A strip of plastic clips is fed by a thin toothed wheel, 1.45 mm thick with a 12.7 mm bore, and this shaft carries and turns it. Measured along the axis from the motor's mounting face, a flexible coupling takes an 8 mm shaft between 22 and 36 mm, with an M4 set screw at 31.5; the wheel's middle stands at 63.5; a side plate with a 15 mm hole begins at 128; and the far end runs in an acetal slot 12.1 mm wide from 140 to 156. There a plunger presses sideways at 148 with about 10 N, and the shaft swivels 1 mm either way in the slot, so the wheel bites with about 30 N. The wheel must be replaceable; 150 a year, in dry, dusty air.

The wheel has to be clamped hard, because 1.45 mm is too thin for a key or a set screw. It sits against a 25 mm collar and is held by an M12 lock nut and washer from the motor's side. Its seat is 12.66 mm across and 2 mm long, a little longer than the wheel is thick; the washer's larger hole passes over the rest, so the nut clamps the wheel and not the shaft.

Sizes fall from the collar toward the motor: 12.66 mm, the M12 thread, then 7.96 mm for the coupling. Wheel, washer and nut therefore slide on from that end. A flat 13 mm long takes the coupling's screw, so its burr can't jam the bore.

The collar continues to 122 mm, 6 mm short of the side plate. Beyond it, an 11.94 mm journal runs to 154 mm, inside the slot. I turn the shaft from 303 stainless bar, which cuts cleanly, from both ends, and passivate it. A relief beside the thread gives the tool room.

The part in OpenSCAD (millimetres):

```openscad
// Feed shaft. The lock nut clamps the wheel against the collar.

$fn = 96;

PLATE = 12;
WIDTH = 140;
TRACK_X = 63.5;
WHEEL_T = 1.45;
WHEEL_BORE = 12.7;
WHEEL_X = TRACK_X - WHEEL_T / 2;
FEED_START = 23;
FEED_THREAD = 41;
FEED_END = 154;
JOURNAL = 12;
FEED_COLLAR = 25;
FEED_RELIEF = 9.4;
FEED_FLAT = 3.5;
FEED_FLAT_L = 13;

eps = 0.01;

// A piece of revolution about z from its (radius, z) corners.
module turned(profile) {
    rotate_extrude() polygon(profile);
}

seat = WHEEL_X + WHEEL_T;
end = WIDTH - PLATE - 6;
r = WHEEL_BORE / 2 - 0.02;
j = JOURNAL / 2 - 0.03;
relief = FEED_RELIEF / 2;
collar = FEED_COLLAR / 2;

module shaft() {
    difference() {
        turned([
            [0, FEED_START], [3.48, FEED_START], [3.98, FEED_START + 0.5], [3.98, FEED_THREAD],
            [relief, FEED_THREAD], [6, FEED_THREAD + 6 - relief],
            [6, seat - 5], [relief, seat - 5], [relief, seat - 2], [r, seat - 2], [r, seat],
            [collar - 0.5, seat], [collar, seat + 0.5],
            [collar, end - 0.5], [collar - 0.5, end], [j, end],
            [j, FEED_END - 1], [j - 1, FEED_END], [0, FEED_END],
        ]);
        // flat for the coupling's screw
        translate([-5, FEED_FLAT, FEED_START - eps])
            cube([10, 10, FEED_FLAT_L + eps]);
    }
}

shaft();
```
